- Gives a gear rack a straight seat along the top of a gantry's long beam.
- The beam is a welded tube 5,480 long with an 8 mm wall. Its top may bow by 8 and twist by 2. The rack's seat must be straight, on average 15 above it.
- Rack: 24 wide from its back to the tips of its teeth, with the screw line 8 from the back; 5,200 in all, centred on the beam's length: five lengths of 1,000, then one of 200.
- Datum for each length: its start. M6 screws at 62.5 and every 125 after; 6 mm dowels 35 from both ends, reaching 8 below the rack.
- The screws are 45 long, with 17 in the rack, and must fill the thread in the tube's wall.
- Neighbour: a rail's seat begins 28 from the screw line.
- Load from one pinion: 3.6 kN along the rack, 1.4 kN sideways, 1.3 kN up or down.
- Dry hall. Quantity: 40 a year.

A bar that followed the tube would copy its bow into the rack. I bed a straight S235 flat in chocking resin, 0.5 to 10.5 thick, which takes up all 10 of the error. Then it is ground and drilled in line. This avoids milling a 5.5 m weldment.

The screws settle the thickness. At the deepest bed, 45 - 17 - 10.5 - 8 leaves 9.5 for the bar, and with the mean bed of 5.5 that makes the 15 asked. A thicker bar would lose thread in the wall.

It is 25 wide, centred on the screw line, and runs the beam's full length. The rack's teeth, 4.5 deep, overhang it by 3.5; all the steel behind them is borne. There are 42 clearance holes and 12 reamed dowel holes; the dowels sit 8 deep in the 9.5. Their holes are drilled and reamed through rack and bar together, once each length is aligned. Under one 1,000 rack, 3.6 kN shears the resin by only 0.14 MPa.

The part in build123d (millimetres):

```python
"""X rack pad.

x = 0 is the middle of the beam's length, y = 0 the screw line and z = 0 the underside, on the resin.
The first rack length starts at x = -2600; the one of 200 comes last.
"""

from collections import namedtuple
from build123d import *

SPAN_X = 5100
OVERHANG = 200
END_CAP_T = 10
BEAM_L = SPAN_X + 2 * (OVERHANG - END_CAP_T)
PAD_T = 15
BED_T = 5.5
RACK_PAD_W = 25
STRIP_T = PAD_T - BED_T
RACK_HOLE_PITCH = 125
RACK_PIN_END = 35
X_RACKS = (1000,) * 5 + (200,)
Z_RACKS = (200, 700, 700)
PITCH = {3: 0.5, 4: 0.7, 5: 0.8, 6: 1, 8: 1.25, 10: 1.5, 12: 1.75, 16: 2, 18: 1}
CLEARANCE = {3: 3.4, 4: 4.5, 5: 5.5, 6: 6.6, 8: 9, 10: 11, 12: 13.5, 16: 17.5}
COUNTERBORE = {3: 6, 5: 10, 6: 11, 8: 14, 10: 18}
UP = (0, 0, 1)
LOW = (Align.CENTER, Align.CENTER, Align.MIN)
Row = namedtuple("Row", "kind size depth out at sink blind", defaults=(0, False))


def grid(xs, ys, zs):
    listed = lambda v: v if isinstance(v, (list, tuple)) else [v]
    return [(x, y, z) for x in listed(xs) for y in listed(ys) for z in listed(zs)]


def rack_starts(lengths):
    return [(sum(lengths[:k]), length) for k, length in enumerate(lengths)]


def rack_screws(lengths):
    return [start + RACK_HOLE_PITCH * (k + 0.5) for start, length in rack_starts(lengths) for k in range(round(length / RACK_HOLE_PITCH))]


def rack_pins(lengths):
    return [start + x for start, length in rack_starts(lengths) for x in (RACK_PIN_END, length - RACK_PIN_END)]


def rack_pad_holes(racks):
    """Clearance holes for the screws and reamed holes for the dowels; the tapped kind, for Z_RACKS, isn't used here."""
    kind, thickness = ("tap", PAD_T) if racks is Z_RACKS else ("pass", STRIP_T)
    centred = lambda places: [x - sum(racks) / 2 for x in places]
    return {"rack": Row(kind, 6, thickness, UP, grid(centred(rack_screws(racks)), 0, thickness)),
            "pins": Row("ream", 6, thickness, UP, grid(centred(rack_pins(racks)), 0, thickness))}


def hole_diameter(row):
    return CLEARANCE[row.size] if row.kind == "pass" else row.size


def core_depth(row):
    """A blind thread is drilled 2.5 pitches deeper than it is tapped."""
    return row.depth + 2.5 * PITCH[row.size]


def facing(origin, out, along=None):
    return Location(Plane(origin, x_dir=along, z_dir=out))


def drill(rows):
    """Cuts a table of holes into the piece that is being built."""
    for row in rows.values():
        if not row.at:
            continue
        with Locations(*[facing(p, row.out) for p in row.at]):
            if row.sink:
                CounterBoreHole(hole_diameter(row) / 2, COUNTERBORE[row.size] / 2, row.sink, row.depth)
            else:
                Hole(hole_diameter(row) / 2, row.depth)
            if row.blind and row.kind == "tap":
                Hole((row.size - PITCH[row.size]) / 2, core_depth(row))


size = (BEAM_L, RACK_PAD_W, STRIP_T)
rows = rack_pad_holes(X_RACKS)
at = (0, 0, 0)

with BuildPart() as block:
    with Locations(at):
        Box(*size, align=LOW)
    drill(rows)

result = block.part
```
